- Holds a tilting radar unit under a drone's nose.
- Datum: the tilt axis, on the aircraft's middle plane; x to the left, y aft, z up.
- Tilt motor: 36 mm across, outer face at x = 62, two M3 threads at z = ±10.
- Bulkhead: its rear face stands at y = 38. Two M4 bolts pass through it at x = 15 and 45, z = 106.
- The nose's underside is at z = 90 by the bulkhead, and higher forward of it.
- A cable grommet, 21 mm across its flange, sits in the bulkhead at x = 68, z = 107. A frame beam begins at z = 125, 10 mm behind the bulkhead.
- The radars swing 25° each way between x = −37 and 39. Above the axis they come back to y = 25 at most.
- Motor and radars weigh 0.3 kg; worst load 3.2 g.
- Spray and washing.
- 2,000 a year.

The motor's face and the bulkhead are at right angles, so one sheet with one bend joins them. I take 3 mm 5052, laser-cut.

The side plate lies on the motor's outer face, its lower corners cut off, and widens upward to the bend. Behind the bulkhead the flange turns inward and rises to the two bolts. They sit nearer the radars' middle than the plate does, which shortens the sideways lever. The flange stops at x = 54 to clear the grommet, and at z = 115, below the beam. Its lower inner corner is cut away.

At 3.2 g the load is 9 N, about 60 mm to one side of the plate: 0.55 N m. The plate is at least 36 mm wide above the motor, so it sees 550 / (36 × 3² / 6) = 10 MPa. Thinner sheet would hold, but would let the radars shake more. With clearance holes only, it is anodised all over.

The part in OpenSCAD (millimetres):

```openscad
// Radar arm. Hangs from the bulkhead and carries the tilt motor; its origin is on the tilt axis.

$fn = 96;

ARM_Z = 508;
FRAME = 180;  // from the middle to each beam's centre line
BEAM_W = 20;
PANEL_GAP = 10;
SHEET = 3;
SHEET_R = 3;
BULKHEAD_Y = -FRAME - BEAM_W / 2 - PANEL_GAP;
RADAR_BOLTS = [[15, -44], [45, -44]];
RADAR_Y = -238;
RADAR_Z = 358;
TILT_MOTOR_X = [39, 62];
TILT_SCREW = 10;

BEND = SHEET + SHEET_R;

TILT_SCREWS = [[0, TILT_SCREW], [0, -TILT_SCREW]];
RADAR_ARM_BACK = BULKHEAD_Y - RADAR_Y - SHEET_R;
RADAR_ARM_TOP = ARM_Z - RADAR_Z - 64;
RADAR_BOLT_Z = ARM_Z - RADAR_Z + RADAR_BOLTS[0][1];
BEND_X = TILT_MOTOR_X[1] - SHEET_R;  // the bend's axis

module panel(outline, holes, d) {
    linear_extrude(SHEET)
        difference() {
            polygon(outline);
            for (p = holes)
                translate(p) circle(d = d);
        }
}

// The side that carries the tilt motor, drawn in y and z
module motor_side() {
    translate([TILT_MOTOR_X[1], 0, 0])
        rotate([90, 0, 90])
            panel([[-18, -8], [-8, -18], [8, -18], [18, -8],
                   [RADAR_ARM_BACK, 40], [RADAR_ARM_BACK, RADAR_ARM_TOP],
                   [-18, RADAR_ARM_TOP]],
                  TILT_SCREWS, 3.4);
}

module bend() {
    translate([BEND_X, RADAR_ARM_BACK, 40])
        rotate_extrude(angle = 90)
            translate([SHEET_R, 0])
                square([SHEET, RADAR_ARM_TOP - 40]);
}

// The flange that bolts to the bulkhead, drawn in x and z
module bulkhead_flange() {
    translate([0, RADAR_ARM_BACK + BEND, 0])
        rotate([90, 0, 0])
            panel([[BEND_X, 40], [BEND_X, RADAR_ARM_TOP],
                   [54, RADAR_ARM_TOP + 3], [54, RADAR_BOLT_Z + 9],
                   [6, RADAR_BOLT_Z + 9], [6, RADAR_ARM_TOP], [40, 40]],
                  [for (b = RADAR_BOLTS) [b[0], RADAR_BOLT_Z]], 4.5);
}

union() {
    motor_side();
    bend();
    bulkhead_flange();
}
```
